- One of two short links that push a gripper's jaws shut from a sliding crosshead.
- It joins two parallel pins, 3.01 mm in diameter, with axes 8 mm apart.
- Both pins are held in forks with a 6 mm gap.
- Crosshead end: the fork's floor is 3 mm from the pin axis, and the link turns there through 99°.
- Jaw end: the fork's roof passes 3.4 mm from the pin axis and slopes at 22°. The link tilts up to 31° the same way, so it closes on the roof by 9°. The roof runs on for 5.7 mm past the pin, measured along the slope from the point nearest the pin axis.
- Load: 590 N in compression, near the end of each closing.
- Play in the joints shows at the fingertips. The joints are greased once, for life.
- 1,600 a year.

Small eyes under 590 N wear before they break, so hardness decides the material. O1 tool steel is milled, hardened through to 58 HRC and ground on faces and eyes.

The eyes are 3.03 mm, which gives 0.02 mm of play on the pins. The link is 5.8 mm wide, 0.1 mm free on each side of the fork. Less the edge chamfers, 5.2 mm of eye carries the load: 590 / (3 × 5.2) = 38 MPa.

The ends have a radius of 2.8 mm. They pass the crosshead's floor by 0.2 mm and leave 1.3 mm of wall round the eye.

Straight flanks would touch the jaw's sloping roof about 4 mm from the pin. So the middle is waisted with a radius of 6.5 mm, down to 3.8 mm. There the stress is 590 / (3.8 × 5.8) = 27 MPa. The shape is symmetrical, so it cannot be fitted the wrong way round.

The model, in build123d:

```python
"""Link."""

from math import sqrt
from build123d import *

EDGE = 0.3  # broken edges and lead-ins
MOUTH = 0.2
PIVOT_PLAY = 0.02  # H7/f7, in the ground and greased joints of the toggle
PRESS = 0.01  # interference of the link pins
PIN_SEAT = 3
PIN_D = PIN_SEAT + PRESS
LINK_EYE = PIN_D + PIVOT_PLAY  # ground to run on the bought pins
LINK_R, LINK_W = 2.8, 5.8
LINK_L, LINK_WAIST_R = 8, 6.5  # the waist clears the roof of the jaw's fork
SIDES = (1, -1)


def on_face(normal, points):
    """Places of holes that enter a face with this outward normal."""
    return [Location(Plane(point, z_dir=normal)) for point in points]


DOWN = (Align.CENTER, Align.CENTER, Align.MAX)


def lead_in(d, lead):
    Cone(d / 2 - lead, d / 2 + lead, 2 * lead, align=DOWN, mode=Mode.SUBTRACT)


def chamfered(d, depth, lead=MOUTH):
    """A flat-bottomed or through hole with a lead-in at its mouth."""
    Cylinder(d / 2, depth, align=DOWN, mode=Mode.SUBTRACT)
    lead_in(d, lead)


def link_outline():
    inset = LINK_L / 2 * LINK_R / (LINK_R + LINK_WAIST_R)
    x, y = LINK_L / 2 - inset, sqrt(LINK_R**2 - inset**2)  # the waist runs into the eye here
    with BuildSketch() as outline:
        with BuildLine():
            for i in SIDES:
                ThreePointArc((i * x, -i * y), (i * (LINK_L / 2 + LINK_R), 0), (i * x, i * y))
                RadiusArc((i * x, i * y), (-i * x, i * y), LINK_WAIST_R)
        make_face()
    return outline.sketch


with BuildPart() as link:
    extrude(link_outline(), LINK_W / 2, both=True)
    chamfer(link.edges().filter_by(GeomType.CIRCLE), EDGE)
    for k in SIDES:
        with Locations(on_face((0, 0, k), [(i * LINK_L / 2, 0, k * LINK_W / 2) for i in SIDES])):
            chamfered(LINK_EYE, LINK_W, EDGE)

result = link.part
```
